We need the nut that clamps a grinding wheel to its arbor. Customers' staff will undo it often, with ordinary spanners and dusty hands.

The arbor has a left-hand M10 × 1 thread, which starts 0.5 mm beyond the wheel's outer face and ends at 5.7 mm. The wheel's bore is 11 mm, so the nut has to bear outside that. A 14 mm spanner already holds the arbor, and the nut should take the same size.

The wheel's peak torque is 0.28 N m, and its drag acts to tighten the nut. Expect grinding dust and damp workshops. One goes on each machine, 500 a year. The machine's other wheel has a right-hand nut of the same shape and size.

A standard M10 nut takes a 16 mm spanner, so this one is turned from 14 mm hexagon bar. Free-cutting steel keeps the thread clean and the cycle short, and the load is light. Zinc plating handles the damp.

The nut is 6 mm high, which covers all 5.2 mm of the arbor's thread and the tip. Its end faces are 13.4 mm across, so a ring 1.2 mm wide bears on the wheel outside the 11 mm bore.

Both ends are alike, each with its corners bevelled over 2 mm, so the nut fits either way round and has no sharp corners for the hand. Small lead-ins at both ends of the thread help it start in dust.

Without a mark, nothing on the nut would show that its thread is left-hand, and the other wheel's nut would look the same. Staff would tighten it when they mean to undo it, or force it onto the wrong arbor. So "LH", 2.5 mm high and 0.2 mm deep, is engraved in the middle of two opposite flats before plating. It isn't stamped, because the wall there is only 2 mm thick and the blow could squeeze the thread out of round.

The model, in CadQuery:

```python
"""Left-hand wheel nut."""

import math
import cadquery as cq

EDGE = 0.3  # lead-in where no other is given; this nut's are 0.2
HEX_AF = 14
NUT_H = 6
NUT_BEVEL = 2
WHEEL_THREAD = 10
NUT_FACE_D = 13.4
MARK_H = 2.5  # "LH", engraved in two opposite flats
MARK_STROKE = 0.4
MARK_DEEP = 0.2
MARK_BAR_L = 1.4
MARK_UPRIGHTS = [(-1.5, 0), (0.5, 0), (1.5, 0)]  # one for the L, two for the H
MARK_BARS = [(-1, (MARK_STROKE - MARK_H) / 2), (1, 0)]  # the L's foot and the H's bar
HEX_CORNERS = HEX_AF / math.cos(math.radians(30))


def half_section(*points):
    """The section of a turned piece, from (diameter, z) corners."""
    return cq.Workplane("XZ").polyline([(d / 2, z) for d, z in points]).close()


def bored(d, z0, z1, low=EDGE, high=EDGE):
    """A bore from z0 up to z1, with lead-ins at its ends."""
    return [*([(d + 2 * low, z0)] if low else []), (d, z0 + low), (d, z1 - high), *([(d + 2 * high, z1)] if high else [])]


NUT_OUTSIDE = [(NUT_FACE_D, 0), (HEX_CORNERS, NUT_BEVEL), (HEX_CORNERS, NUT_H - NUT_BEVEL), (NUT_FACE_D, NUT_H)]

turned = half_section(*NUT_OUTSIDE, *reversed(bored(WHEEL_THREAD, 0, NUT_H, 0.2, 0.2))).revolve(360, (0, 0, 0), (0, 1, 0))

mark = (
    cq.Workplane("XZ", origin=(0, -HEX_AF / 2, NUT_H / 2))
    .pushPoints(MARK_UPRIGHTS)
    .box(MARK_STROKE, MARK_H, 2 * MARK_DEEP)
    .pushPoints(MARK_BARS)
    .box(MARK_BAR_L, MARK_STROKE, 2 * MARK_DEEP)
)

nut = (
    cq.Workplane("XY")
    .polygon(6, HEX_CORNERS)
    .extrude(NUT_H)
    .intersect(turned)
    .cut(mark)
    .cut(mark.rotate((0, 0, 0), (0, 0, 1), 180))
)

result = nut
```
